In each end frame of a height-adjustable gantry crane, this part guides a sliding upright of 101.6 mm square tube and holds it by a 25 mm cross pin. Taking the axis of the pin's hole as datum, two 101.6 mm square legs are welded to opposite faces from 41 to 265 mm below it, and two flat ties, 50.8 mm high, to the other faces at 577 mm below. Gussets on the upright come down to 97 mm above the datum. The pin brings 34 kN down, and a side pull on the crane brings a bending moment of 5.7 kNm. The upright is painted and must slide dry in damp shops. We need 1,000 a year.

The upright needs a close, straight guide with flat faces for welding, so I use S355 square tube, 114.3 mm outside with a 4.76 wall. Its bore of 104.8 leaves 1.6 mm a side for tolerance and paint. The tube is bought with its inner seam removed, since a seam would use up that play.

It is sawn to 660 mm: 50 above the hole's axis and 610 below. That reaches 7 mm past the ties' lower edges and spreads the 5.7 kNm into a couple of 8.6 kN.

One 28 mm hole goes through both walls in a single drilling pass, so the two sides line up. The 3 mm of clearance lets the pin enter easily. The pin bears at 34,000 / (2 x 4.76 x 25) = 143 N/mm2, well under the yield of 355.

The model, in build123d:

```python
"""Sleeve. The origin is on the axis of the pin hole."""

from build123d import *

HOLE_D = 28
SLEEVE, SLEEVE_WALL, SLEEVE_R, SLEEVE_L, SLEEVE_LIP = 114.3, 4.76, 7, 660, 50  # tube bought with its inner seam removed


def tube_section(size, wall, radius):
    with BuildSketch(mode=Mode.PRIVATE) as section:
        RectangleRounded(size, size, radius)
        RectangleRounded(size - 2 * wall, size - 2 * wall, radius - wall, mode=Mode.SUBTRACT)
    return section.sketch


with BuildPart() as sleeve:
    with BuildSketch(Plane.XY.offset(SLEEVE_LIP)):
        add(tube_section(SLEEVE, SLEEVE_WALL, SLEEVE_R))
    extrude(amount=-SLEEVE_L)
    with Locations(Plane.YZ):
        Hole(HOLE_D / 2)

result = sleeve.part
```
